A servo motor sits in a box cast on to a robot's elbow, and a removable steel plate closes the box. The joint needs a seal.

Measured from the middle of the opening:
- The opening is 154 x 172 mm with 12 mm corner radii.
- The machined rim round it is at least 12 mm wide.
- The plate is 177 x 196 mm, 6.35 mm thick, with 11 mm corners.
- Eight M5 screws stand at (±80.5, ±90), (±82.5, 0) and (0, ±92) mm.

The seal must keep out dust and splashed coolant to IP54 while the elbow swings through all positions. It should survive being taken off when the motor is changed, and must not show outside the plate. The quantity is 300 a year.

Coolant and oil mist call for NBR. A flat frame cut from 1 mm sheet is enough, since both faces are flat and the plate is stiff between screws less than 95 mm apart.

The frame follows the plate's outline, 177 x 196 mm with 11 mm corners, so nothing stands out. Its window is 153 x 172 mm, which leaves a 12 mm band all round. At the middle of each side the 5.5 mm screw holes lie on the centre of that band, with 3.25 mm of rubber on either side. The frame stays in one piece, so no joint lies at a corner where coolant could enter.

The part in OpenSCAD (millimetres):

```openscad
// J4 motor cover gasket.

$fn = 96;

GASKET = 1;
M5_CLEAR = 5.5;
M4_BOX_Y = [28, 182];
M4_BOX_HALF = 86;
M4_BOX_RIM = 12;

M4_COVER_HALF = [(M4_BOX_Y[1] - M4_BOX_Y[0]) / 2 + M4_BOX_RIM - 0.5, M4_BOX_HALF + M4_BOX_RIM];
M4_COVER_SCREWS = [
    for (a = [-1:1], b = [-1:1])
        if (a != 0 || b != 0)
            [a * (M4_COVER_HALF[0] - 6 - 2 * abs(b)), b * (M4_COVER_HALF[1] - 6 - 2 * abs(a))]
];

module panel(half_x, half_y, corner = 4) {
    offset(r = corner)
        square([2 * (half_x - corner), 2 * (half_y - corner)], center = true);
}

module cover(thick) {
    linear_extrude(height = thick)
        difference() {
            panel(M4_COVER_HALF[0], M4_COVER_HALF[1], 11);
            for (screw = M4_COVER_SCREWS)
                translate(screw)
                    circle(d = M5_CLEAR);
            panel(M4_COVER_HALF[0] - M4_BOX_RIM, M4_BOX_HALF, 12);
        }
}

cover(GASKET);
```
